- Connects the knob's stem to the adjusting screw of a pressure regulator, end to end, so that they turn and move as one.
- Datum: the top of the screw's M10x1 thread; z up along the common axis.
- Screw: above the thread a plain end, 6.96 mm in diameter, from z = 0 to 9 mm, with a 3 mm cross hole at z = 5 mm.
- Stem: 8 mm in diameter, reduced to 6.96 mm from z = 19 down to 10 mm, with a 3 mm cross hole at z = 14 mm.
- A stop nut, M10x1, ends level with z = 0. Once set, it must not work loose; this part should lock it.
- Torque: 4 N m when the knob is forced against a stop.
- Under a panel outdoors, sheltered from direct rain.
- 1,200 a year.

Besides joining two 6.96 mm ends, the sleeve has to act as a lock for the nut below it. Hexagon bar of 10 mm across flats joins them, and locks the nut with the help of thread lock. It also gives a spanner something to hold while the nut is tightened.

The sleeve is 19 mm long, so it fills the space between the screw's thread and the stem's shoulder. A 7 mm reamed bore keeps both ends in line, with 1 mm left between them.

Two 3 mm pins, at 5 and 14 mm, carry the torque. They pass through opposite flats, where the wall is 1.5 mm. There 4 N m gives 470 N on each side (4 N m / 8.5 mm) and presses the hole at 105 MPa (470 N on 3 x 1.5 mm).

The lower corners reach 5.8 mm from the axis, past the 5 mm radius of the thread, so the nut can be jammed up against them. For that reason only the upper end is chamfered.

The jam alone does not lock the nut. The nut's mouth may be countersunk to 10.8 mm, which leaves each corner 0.4 mm of reach and all six about 1.6 mm². The knob forced against the stop at 4 N m presses the nut up with about 2 kN, or 1,250 MPa on the corners. The steel yields at about 400 MPa, so they crush and the jam goes slack. So the threads of nut and screw are degreased, and the nut is given medium thread lock just before it is jammed. On an M10 thread that holds about 10 N m, while the knob, turned back from a forced stop, puts at most 4 N m on the nut.

Free-cutting steel is chosen because the part is only cut off, bored and cross drilled. It is blackened.

CAD program (FreeCAD, mm):

```python
"""Stem sleeve. Joins the stem to the valve's screw and, with thread lock, locks the stop nut."""

import math
import FreeCAD as App
import Part
from FreeCAD import Vector

X = Vector(1, 0, 0)
Z = Vector(0, 0, 1)
SLEEVE_AF, SLEEVE_L, SLEEVE_BORE, STEM_PIN, STEM_PIN_Z = 10, 19, 7, 3, (5, 14)


def section(*points):
    """A closed outline; as (r, z) on XZ it is revolved about Z."""
    outline = [Vector(r, 0, z) for r, z in points]
    return Part.Face(Part.makePolygon(outline + outline[:1]))


def bore(point, way, d, depth):
    return Part.makeCylinder(d / 2, depth, point, way)


def lead_in(point, way, d):
    return Part.makeCone(d / 2 + 0.4, d / 2 - 0.4, 0.8, point, way)


def hexagon(af, z0, z1):
    r = af / math.sqrt(3)
    angles = [math.radians(30 + 60 * k) for k in range(6)]
    corners = [Vector(r * math.cos(a), r * math.sin(a), z0) for a in angles]
    return Part.Face(Part.makePolygon(corners + corners[:1])).extrude(Z * (z1 - z0))


def break_corners(af, z, way):
    """The 30 degree chamfer on a hexagon's end face that looks along way."""
    profile = section((0.49 * af, z), (0.6 * af, z), (0.6 * af, z - way * 0.064 * af))
    return profile.revolve(Vector(0, 0, 0), Z, 360)


def stem_pin_holes(d, *heights):
    return [bore(Vector(-d / 2, 0, z), X, STEM_PIN, d + 0.5) for z in heights]


part = hexagon(SLEEVE_AF, 0, SLEEVE_L)
part = part.cut(break_corners(SLEEVE_AF, SLEEVE_L, 1))
part = part.cut(bore(Z * SLEEVE_L, -Z, SLEEVE_BORE, SLEEVE_L + 1))
part = part.cut(lead_in(Z * SLEEVE_L, -Z, SLEEVE_BORE))
for hole in stem_pin_holes(SLEEVE_AF, *STEM_PIN_Z):
    part = part.cut(hole)

result = part.removeSplitter()
Part.show(result)
```
